Four of these cross members carry a foosball table's cabinet on its two pairs of legs, so the shop makes 600 a year. Each spans between side walls 680 mm apart, which can be cut 10 mm deep to receive it. It rests on two leg rails, 80 mm wide and centred 297 mm either side of its middle. Two M8 bolts come up through each rail, 44 mm apart along the member about the rail's centre, and stand 32 mm above the rail. They must come undone for delivery. With a person sitting on a corner, one end passes up to 1.8 kN from wall to rail. The wall's pocket for it is routed, so its corners have a radius of about 5 mm.

The load goes down through wood alone: wall onto bearer, bearer onto rail. The bolts only keep the legs in place. I use oak, 75 mm wide and 30 mm high, with all four long edges rounded to 5 mm to fit the routed pocket.

At 699.2 mm long it enters each wall by 9.6 mm. The flat of its top, 65 mm wide, then carries 1,800 / (65 x 9.6) = 2.9 MPa, which oak takes across the grain. Bending is mild: even if the rail presses only at its centre, 48 mm from the wall's bearing, 86 N·m across a bolt hole gives 9 MPa.

The height suits the bolts, which end 2 mm above the top face. Four 10 mm holes, at 275 and 319 mm from the middle, take T-nuts from above, so tightening pulls them into the wood. The ends are glued into the walls, and the rest is varnished.

CAD program (FreeCAD, mm):

```python
"""Leg bearer."""

import FreeCAD as App
import Part
from FreeCAD import Vector

WIDTH = 740
WALL = 30
INSIDE = WIDTH - 2 * WALL
HOUSING = 10
END_PLAY = 0.8
CROSS_L = INSIDE + 2 * HOUSING - END_PLAY  # boards housed in both sides
TIMBER = 80
LEG_PLAY = 3  # between a leg frame and each side wall
LEG_Y = (INSIDE - TIMBER) / 2 - LEG_PLAY
LEG_BEARER = (75, 30, 5)
BOLT_PITCH = 44
T_NUT_D = 10
T_NUTS = [(s * LEG_Y + t * BOLT_PITCH / 2, 0) for s in (-1, 1) for t in (-1, 1)]

width, height, radius = LEG_BEARER

bearer = Part.makeBox(
    CROSS_L, width, height, Vector(-CROSS_L / 2, -width / 2, -height / 2)
)
long_edges = [e for e in bearer.Edges if e.BoundBox.XLength > CROSS_L / 2]
bearer = bearer.makeFillet(radius, long_edges)

holes = [
    Part.makeCylinder(T_NUT_D / 2, height + 2, Vector(x, y, -height / 2 - 1))
    for x, y in T_NUTS
]
result = bearer.cut(holes)
Part.show(result)
```
